A marking head stands over the work on two legs. A plate between them touches the work and sets the gap under the striking point, while the operator watches the dots through it.

Heights are above the work at the normal setting; x from the middle between the legs.

- Legs: inner faces 230 mm apart, each with two M4 threads, 24 apart, at height 55.
- Setting by hand: 2.5 mm up and 21.5 mm down from normal, with a stop at each end.
- Marking field to keep open: 130 x 30 mm, its centre at x 10.
- The stylus nose ends at height 8, with the striking point at rest 4 mm lower, and sweeps the whole field. Its body, from height 37 up, sweeps x -75 to 95.
- Load: the machine's weight, up to 100 N, when it is set down on the plate.
- Workshop dust and scratches; 500 a year.

Sliding on steel and being set down on it call for a tough, cheap sheet: 3 mm S235, laser-cut, bent up at both ends into a U and zinc plated. At the highest setting its top is at 5.5 mm, still 2.5 mm under the nose.

The opening is 172 x 49 mm, centred on the field. It leaves 21 mm at each end and 9.5 mm at each side, so the outermost dots stay in sight. With the plate 70 mm wide, rails of 10.5 mm remain. Ten 4 mm holes run along them.

The arms lie against the legs' inner faces, clear of the stylus. Each has two slots 4.5 mm wide, with end centres at heights 52.5 and 76.5. Around a screw at 55 these give the 2.5 mm up and 21.5 mm down, and the slot ends are the stops. The arms end at 84 mm, 5.2 mm above the slots.

Four M4 screws at about 2.5 kN each hold 1,500 N by friction, far above the weight.

CAD program (FreeCAD, mm):

```python
"""Window plate."""

import math

import FreeCAD as App
import Part
from FreeCAD import Vector

CLEARANCE = {2.5: 2.7, 3: 3.4, 4: 4.5, 5: 5.5, 8: 9}  # ISO 273 medium; fine for M2.5
STYLUS_X = 10
WINDOW_T, WINDOW_R = 3, 3
WINDOW_SPAN, WINDOW_PLATE_W, WINDOW_ARM_H = 230, 70, 84
WINDOW_L, WINDOW_W, WINDOW_CORNER = 172, 49, 4
FIXTURE_XS, FIXTURE_Y, FIXTURE_D = (-98, -82, 20, 55, 101), 30, 4
SLOT_PITCH = 24
WINDOW_SLOT = (52.5, 76.5)  # the lower end stops the head with its point 1.5 above the work
LEG_X = WINDOW_SPAN / 2


def angle_section(foot, height, t, r):
    """Section of a sheet with one square bend, its heel at the origin."""
    c = r + t  # centre of the bend, in x and z
    outer = c - (r + t) * math.sqrt(0.5)
    inner = c - r * math.sqrt(0.5)
    bend_out = Part.Arc(Vector(0, 0, c), Vector(outer, 0, outer), Vector(c, 0, 0)).toShape()
    foot_side = Part.makePolygon([Vector(c, 0, 0), Vector(foot, 0, 0), Vector(foot, 0, t), Vector(c, 0, t)])
    bend_in = Part.Arc(Vector(c, 0, t), Vector(inner, 0, inner), Vector(t, 0, c)).toShape()
    arm_side = Part.makePolygon([Vector(t, 0, c), Vector(t, 0, height), Vector(0, 0, height), Vector(0, 0, c)])
    return Part.Face(Part.Wire([bend_out] + foot_side.Edges + [bend_in] + arm_side.Edges))


def slot(y, z1, z2, d):
    """Upright slot through both legs, z1 and z2 the centres of its ends."""
    r = d / 2
    x = -LEG_X
    edges = [
        Part.LineSegment(Vector(x, y + r, z1), Vector(x, y + r, z2)).toShape(),
        Part.Arc(Vector(x, y + r, z2), Vector(x, y, z2 + r), Vector(x, y - r, z2)).toShape(),
        Part.LineSegment(Vector(x, y - r, z2), Vector(x, y - r, z1)).toShape(),
        Part.Arc(Vector(x, y - r, z1), Vector(x, y, z1 - r), Vector(x, y + r, z1)).toShape(),
    ]
    return Part.Face(Part.Wire(edges)).extrude(Vector(WINDOW_SPAN, 0, 0))


section = angle_section(LEG_X, WINDOW_ARM_H, WINDOW_T, WINDOW_R)
half = section.translated(Vector(-LEG_X, -WINDOW_PLATE_W / 2, 0)).extrude(Vector(0, WINDOW_PLATE_W, 0))
plate = half.fuse(half.mirror(Vector(0, 0, 0), Vector(1, 0, 0))).removeSplitter()

window = Part.makeBox(WINDOW_L, WINDOW_W, WINDOW_T, Vector(STYLUS_X - WINDOW_L / 2, -WINDOW_W / 2, 0))
upright = [e for e in window.Edges if e.BoundBox.ZLength > WINDOW_T / 2]
cuts = [window.makeFillet(WINDOW_CORNER, upright)]
for x in FIXTURE_XS:
    for s in (-1, 1):
        cuts.append(Part.makeCylinder(FIXTURE_D / 2, WINDOW_T, Vector(x, s * FIXTURE_Y, 0)))
for s in (-1, 1):
    cuts.append(slot(s * SLOT_PITCH / 2, WINDOW_SLOT[0], WINDOW_SLOT[1], CLEARANCE[4]))

result = plate.cut(cuts).removeSplitter()
Part.show(result)
```
